The fixed rail of a small air slide carries the table on two rows of crossed rollers, 4 mm in diameter and 3.8 mm long, whose lines lie 7.55 mm to each side of the centre and 5.8 mm above the floor of the body's 14.06 mm channel. Measured from the body's rear face, M4 screws come up from below at 35 and 64 mm, machine bolts with heads 7 mm wide and 4 mm high are set down on the floor from above at 16 and 56 mm, the roller cages sweep from 24.4 to 77.1 mm, and a stopper with its screw adds 1.9 mm at each end, all of which must stay behind a tool face at 81 mm. There is 9.7 mm of height and the table's bars begin 8.1 mm from the centre; a roller may press with 600 N, the place is clean and dry, and 2,000 are needed a year.

Roller pressure decides the material. 600 N on 2.8 mm of flank gives about 2.0 GPa, which needs a hardened raceway. O1 tool steel is milled soft, induction hardened, then ground on seat, sides and grooves, and blackened.

The section is 14 x 9 mm: 0.06 mm of play in the channel and 0.7 mm of air above. Each side has a 90 degree groove with a 0.6 mm relief slot at its root, which gives the grinding wheel's edge somewhere to run out. Flared groove ends lead the rollers in.

The rail runs from 21.8 to 78.3 mm. Its rear stopper screw then clears the bolt head at 16 mm by 0.4 mm, the front one stays 0.8 mm behind the tool face, and the cages keep at least 1.1 mm of groove beyond them.

A 7.5 mm hole at 56 mm lets the machine bolt's head through. It leaves 0.9 mm of steel to the relief slots, the thinnest web in the rail.

CAD program (build123d, mm):

```python
"""Rail. x = 0 is its middle, 50.05 mm from the body's rear face; z = 0 is the body's base, 18.2 mm below the channel's floor."""

import math
from collections import namedtuple
from build123d import *

Thread = namedtuple("Thread", "d pitch")
M2_5 = Thread(2.5, 0.45)
M3 = Thread(3, 0.5)
M4 = Thread(4, 0.7)
COUNTERBORE = {M3: 6, M4: 7.5}
DRILL_POINT = 140
LEAD = 0.3  # chamfer at the mouths of holes and seats, and on the edges of blocks
LEDGE_Z = 18.2
MOUNT_X = (16, 56)  # machine bolts, from the body's rear face
GUIDE_Z = 24
ROLLER_D = 4
VEE = ROLLER_D / math.sqrt(2)  # from a roller's middle to the root of a 90 degree groove
ROOT_W, ROOT_DEPTH = 0.6, 2.9  # relief slot in the root, from the roller's middle
VEE_LEAD, VEE_LEAD_AT = 0.3, 0.5  # a cone just beyond each end flares the groove and leads the rollers in
GUIDE_GAP = 1.1  # between rail and bars
RAIL_W, RAIL_H, RAIL_L, RAIL_REAR = 14, 9, 56.5, 21.8  # the front stopper's screw stays 0.8 behind the tool face, which leaves room for the table's end bumper to give
RAIL_X = RAIL_REAR + RAIL_L / 2
ROLLER_Y = (RAIL_W + GUIDE_GAP) / 2
RAIL_SCREW_X = (35, 64)
RAIL_ACCESS_D = COUNTERBORE[M4]  # takes the head of an M4 mounting bolt
STOPPER_DEPTHS = (5.3, 6.2)
FRONT = (0, 90, 0)
REAR = (0, -90, 0)
NEAR = (90, 0, 0)
FAR = (-90, 0, 0)


def outline(corners):
    """A face through corners (u, v), or (u, v, radius) where they are rounded."""
    with BuildSketch() as face:
        with BuildLine():
            Polyline([c[:2] for c in corners], close=True)
        make_face()
        for u, v, radius in (c for c in corners if len(c) == 3):
            fillet(face.vertices().sort_by_distance((u, v, 0))[0], radius)
    return face.sketch


def turned(profile):
    """A solid of revolution about z through (diameter, z)."""
    with BuildPart() as solid:
        with BuildSketch(Plane.XZ):
            add(outline([(d / 2, *rest) for d, *rest in profile]))
        revolve(axis=Axis.Z)
    return solid.part


def point(d):
    """Length of a drill's point."""
    return d / 2 / math.tan(math.radians(DRILL_POINT / 2))


def tap_drill(thread):
    return round(20 * (thread.d - thread.pitch)) / 20


def hole(*steps, lead=LEAD, pointed=False, exit_lead=0):
    """The room of a hole from z = 0 down, through steps (diameter, depth)."""
    mouth, (last, end) = steps[0][0], steps[-1]
    profile = [(0, 0), (mouth + 2 * lead, 0), (mouth, -lead)]
    for (d, depth), (smaller, _) in zip(steps, steps[1:]):
        profile += [(d, -depth), (smaller, -depth)]
    profile += [(last, exit_lead - end), (last + 2 * exit_lead, -end)] if exit_lead else [(last, -end)]
    return turned(profile + [(0, -end - point(last) * pointed)])


def blind_thread(thread, depths, lead=LEAD):
    return hole((thread.d, depths[0]), (tap_drill(thread), depths[1]), lead=lead, pointed=True)


def raceway():
    """Section of both 90 degree grooves round one row of rollers, with their relief slots."""
    with BuildSketch() as section:
        Rectangle(ROLLER_D, ROLLER_D, rotation=45)
        Rectangle(2 * ROOT_DEPTH, ROOT_W)
    return section.sketch


def groove_lead():
    """The flare at the end of a groove, from the rollers' line towards its root at +z."""
    return turned([(0, 0), (2 * (VEE + VEE_LEAD), 0), (0, VEE + VEE_LEAD)])


with BuildPart() as rail:
    with BuildSketch(Plane.YZ):
        with Locations((0, LEDGE_Z + RAIL_H / 2)):
            Rectangle(RAIL_W, RAIL_H)
        chamfer(vertices(), LEAD)
        with Locations((-ROLLER_Y, GUIDE_Z), (ROLLER_Y, GUIDE_Z)):
            add(raceway(), mode=Mode.SUBTRACT)
    extrude(amount=RAIL_L / 2, both=True)
    with Locations(*[Location((x, y, GUIDE_Z), way) for x in (-RAIL_L / 2 - VEE_LEAD_AT, RAIL_L / 2 + VEE_LEAD_AT) for y, way in ((-ROLLER_Y, FAR), (ROLLER_Y, NEAR))]):
        add(groove_lead(), mode=Mode.SUBTRACT)
    with Locations((MOUNT_X[1] - RAIL_X, 0, LEDGE_Z + RAIL_H)):
        add(hole((RAIL_ACCESS_D, RAIL_H), exit_lead=LEAD), mode=Mode.SUBTRACT)
    with Locations(*[(x - RAIL_X, 0, LEDGE_Z + RAIL_H) for x in RAIL_SCREW_X]):
        add(hole((M4.d, RAIL_H), exit_lead=LEAD), mode=Mode.SUBTRACT)
    with Locations(Location((-RAIL_L / 2, 0, GUIDE_Z), REAR), Location((RAIL_L / 2, 0, GUIDE_Z), FRONT)):
        add(blind_thread(M2_5, STOPPER_DEPTHS), mode=Mode.SUBTRACT)

result = rail.part
```
